Each spindle of a four-spindle rotary table has a hydraulic clamp. When its oil drains, 18 coil springs push a ring piston back. This part is the fixed ground that those springs stand on.

- **Springs:** 10 mm outside, on an 87.5 mm circle round the clamp's axis. Each gives 65 N/mm and is pressed 2.8 mm at most: 18 × 182 N = 3.3 kN in all.
- **Support:** a fixed hub 69.85 mm across, with a snap ring 73.4 mm outside and 1.5 mm thick. The load goes into the ring's face toward the springs, which is the datum.
- **Along the axis from that face:** the springs' feet stand at +1.5 mm. The piston comes as near as +2.0 mm. A turning brake disc runs at -3.3 mm.
- **Around it:** the piston's recess, 99 mm across.
- **Surroundings:** oil, no coolant.
- **Quantity:** 160 a year.

Only 1.5 mm lies between the snap ring and the springs' feet. The springs push at 87.5 mm across, while the ring holds at about 72. That tips the section with 3.3 kN × 7.9 mm = 26 N m round the ring, so a flat washer 1.5 thick would be a poor answer.

The seat is therefore 3.5 mm thick under the springs, and the extra 2 mm reaches forward round the snap ring. A recess 75 across and 2 deep takes that ring and leaves a 1.5 lip to bear on it. The front face still clears the turning disc by 1.3 mm.

At 98 mm outside, the seat carries the springs' full width, which ends at 97.5, and clears the piston by 0.5 all round. The 70 mm bore centres it on the hub with 0.15 of play.

It is a plain round piece, turned from 42CrMo4 tube and used in the strength in which it is sold.

The part in CadQuery (millimetres):

```python
"""Spring seat. The return springs stand on it, and a snap ring holds it on the cylinder's hub.

z runs toward the springs from the seat's front face; the snap ring's face, the brief's datum, lies at z = 2.
SNAP_Y and SPRING_Y are measured from the front of the table's housing; only their difference counts here.
"""

import cadquery as cq

PISTON_BORE = 70
SNAP_Y = 101.2
SNAP_T = 1.5
SEAT_D, SEAT_T, SEAT_ROOM_D = 98, 3.5, 75
SPRING_Y = 104.2

room = cq.Workplane("XY").circle(SEAT_ROOM_D / 2).extrude(SNAP_Y + SNAP_T + SEAT_T - SPRING_Y)

seat = (
    cq.Workplane("XY")
    .circle(SEAT_D / 2)
    .circle(PISTON_BORE / 2)
    .extrude(SEAT_T)
    .cut(room)
)

result = seat
```
